- A floor camera reads labels through a lit window. This part holds the LED board off the diffuser and closes the gap between them against dust.
- Datum: the camera's axis.
- Above: LED board, 72 × 106 mm, LEDs facing down. Two rows at y ±37, six LEDs each, 8 mm apart and centred on the axis. The board has a 46 mm sight hole.
- Below: opal diffuser, 72 × 106 mm, with a 42 × 60 mm sight hole.
- M3 screws pass through the whole stack at (±29, ±48).
- Room: the lens ends 27 mm above the diffuser, and the 1.6 mm board must fit under it.
- The light should reach the diffuser evenly, not as separate spots.
- Only clamping load; indoors; 600 a year.

The part is a closed wall with a window, so a flat plate does it. I cut it by laser from 9.53 mm 6061-T6 and drill the four screw holes in a jig.

The thickness sets the light's throw. At 9.53 mm it exceeds the 8 mm LED pitch, so neighbouring spots overlap on the opal sheet. With the board on top it takes 11.1 of the 27 mm under the lens.

The outline follows the board and diffuser, 72 × 106 mm with 3 mm corners. The 62 × 84 mm window leaves 5 mm beyond the LED rows at y ±37 and clears both sight holes. Its walls are 5 mm thick along the sides and 11 mm at the ends, where the screws stand. The window's 6 mm corners keep about 5 mm of metal between it and each 3.4 mm hole. Clear anodising protects it and stays pale.

The part in build123d (millimetres):

```python
"""Light frame. The wall round the LEDs, between the diffuser and their board"""

from build123d import *

PLATE = 9.53
CLEAR = {3: 3.4, 4: 4.5, 5: 5.5, 6: 6.6}
LIGHT_BOARD = (72, 106)
LIGHT_SCREWS = (58, 96)
LIGHT_ROOM = (62, 84)
PLATE_CORNER, WINDOW_CORNER = 3, 6
SIDES = (-1, 1)


def grid(dx, dy, x=0, y=0):
    return [(x + a * dx / 2, y + b * dy / 2) for a in SIDES for b in SIDES]


size = LIGHT_BOARD
screws = LIGHT_SCREWS
t = PLATE
window = LIGHT_ROOM

with BuildPart() as plate:
    with BuildSketch():
        RectangleRounded(*size, PLATE_CORNER)
        with Locations(*grid(*screws)):
            Circle(CLEAR[3] / 2, mode=Mode.SUBTRACT)
        if window:
            RectangleRounded(*window, WINDOW_CORNER, mode=Mode.SUBTRACT)
    extrude(amount=t)

result = plate.part
```
